We need the moving half of the end stop for a welding robot's base axis. It hangs under a flat, 20 mm thick mild steel plate that turns with the robot. Take the turning axis and the plate's underside as datums.

The fixed half is an upright pin in a polyurethane sleeve, 40 mm across, centred 140 mm from the axis. The sleeve spans 5 to 30 mm below the plate. The casting round it rises to 27 mm below the plate, and the round base inside reaches a radius of 117 mm. Along your part's centreline the plate extends 161 mm from the axis.

At mid-travel the part stands opposite the pin. The robot must turn freely to 167° each way and touch the sleeve before 168°. Design for the drive pushing at its peak of 1,225 N m; full-speed impact will be tested separately. Parts are painted. We build 300 robots a year, with one stop each.

The contact angle fixes the width. Staying clear at 167° allows at most 23 mm, and touching before 168° needs more than 18 mm. A 20 mm wide block meets the sleeve at 180° − asin(30/140) = 167.6°, the same on both faces.

It runs from 120 to 155 mm out, which clears the round base by at least 3 mm and puts the contact, at 137 mm, well within its 35 mm length. At 24 mm deep it overlaps the sleeve by 19 mm and passes 3 mm above the casting.

Peak torque gives 1,225 / 0.137 = 8.9 kN. Acting 14.5 mm below the plate, that bends the root to 130,000 / (35 × 20² / 6) = 56 MPa, which is low for S355. A plain block is therefore enough: sawn from flat bar, welded to the plate and painted with it. It needs no holes or machined faces.

The part in FreeCAD (millimetres):

```python
"""Stop dog, as it hangs. Origin in the middle of its lower face, 137.5 mm from the turning axis and 24 mm below the plate; x points away from the axis."""

import FreeCAD as App
import Part
from FreeCAD import Vector

J1_DOG = (35, 20, 24)

w, t, h = J1_DOG
result = Part.makeBox(w, t, h, Vector(-w / 2, -t / 2, 0))

Part.show(result)
```
